This is the see-through rear wall of a guarded robot cell, 50 a year, used indoors at 20 to 40 °C. Seen from outside, with x from the cell's middle and heights from the bench, it fills an aluminium frame open from x -304.8 to 304.8 and from 95.1 to 780.9 mm; gaskets in the frame's slots grip a 6 mm edge and have their floors 10 mm behind the frame's faces, but solid corner blocks interrupt the slots. It carries a 0.7 kg valve block on M5 screws at x -245 and -152, height 120, and an air regulator at x -283, heights 120 and 200. The arm's cables leave at x 165 to 205, height 126, and their 45 mm plug is passed through by hand; a separate plate, covering x 78 to 292 and heights 102 to 247, closes that way with M5 screws at x 90 and 280, heights 117 and 232. This plate is 6 mm thick and lies on the wall's outside. A notch in its lower edge, from x 161 to 209 and up to height 136, drops over the cables, and a cable clamp on its outer face covers x 145 to 225 and heights 110 to 142.

The wall must be clear, tough and 6 mm thick, so it is polycarbonate sheet, routed to shape with all its holes.

Polycarbonate outgrows the aluminium by about 0.6 mm over 704 mm between 20 and 40 °C. The room between the gasket floors is 629.6 x 705.8 mm, so I make the pane 627.6 x 703.8. It stands on the lower gasket and still reaches 8 mm into the upper one.

The corner blocks would foul square corners. Each corner is notched by 11.2 mm, with a 3.5 mm radius inside so that no crack starts there.

The window is 152 x 125 mm, from x 109 to 261 and height 112 to 237. That passes the plug with a hand round it, and the closing plate overlaps it by at least 10 mm all round, except at the plate's notch. There the cable clamp reaches 2 mm below the sill, and leaves a slot of only 6 mm between itself and the pane. The plate's screws stand 19 mm outside the window's edges. All screw holes are 5.5 mm, which gives M5 screws some play as the sheet grows.

The part in OpenSCAD (millimetres):

```openscad
// Rear panel.

$fn = 96;

function grid(us, vs) = [for (u = us, v = vs) [u, v]];

PROFILE = 38.1;
RAIL_LENGTH = 609.6;
POST_LENGTH = 685.8;
HALF = PROFILE / 2;
POST_AT = RAIL_LENGTH / 2 + HALF;
DECK_UNDER = 45;
DECK_THICK = 12;
DECK_TOP = DECK_UNDER + DECK_THICK;
LOW_RAIL = DECK_TOP + HALF;
TOP_RAIL = LOW_RAIL + POST_LENGTH + PROFILE;
MID_HEIGHT = (LOW_RAIL + TOP_RAIL) / 2;
PANE = 6;
PANE_BITE = 10;
PANE_ROOM = 1;  // comes off each edge of a pane, which grows more than its frame
PANE_BACK = -POST_AT + PANE / 2;
CLEAR = 5.5;
TERMINAL_HOLES = grid([-245, -152], [120]);
REGULATOR_HOLES = grid([-283], [120, 200]);
WINDOW_X = 185;
WINDOW_HALF = 76;
WINDOW_SILL = 112;
WINDOW_TOP = 237;
WINDOW_HOLES = grid([WINDOW_X - 95, WINDOW_X + 95], [WINDOW_SILL + 5, WINDOW_TOP - 5]);
REAR_PANEL_CUTS = concat(TERMINAL_HOLES, REGULATOR_HOLES, WINDOW_HOLES);

module oblong(u0, v0, u1, v1, r) {
    offset(r = r)
        offset(delta = -r)
            translate([u0, v0])
                square([u1 - u0, v1 - v0]);
}

// A pane that reaches into the slots all round, notched for the corner blocks. An upright one stands on its lower gasket.
module pane_outline(high = POST_LENGTH, middle = MID_HEIGHT - PANE_ROOM) {
    u = RAIL_LENGTH / 2 + PANE_BITE - PANE_ROOM;
    v = high / 2 + PANE_BITE - PANE_ROOM;
    notch = PANE_BITE + 1.2;
    r = 3.5;
    translate([0, middle])
        offset(r = -r)
            offset(delta = r)
                union() {
                    square([2 * u, 2 * (v - notch)], center = true);
                    square([2 * (u - notch), 2 * v], center = true);
                }
}

translate([0, PANE_BACK, 0])
    rotate([90, 0, 0])
        linear_extrude(PANE)
            difference() {
                pane_outline();
                oblong(WINDOW_X - WINDOW_HALF, WINDOW_SILL, WINDOW_X + WINDOW_HALF, WINDOW_TOP, 4);
                for (at = REAR_PANEL_CUTS)
                    translate(at)
                        circle(d = CLEAR);
            }
```
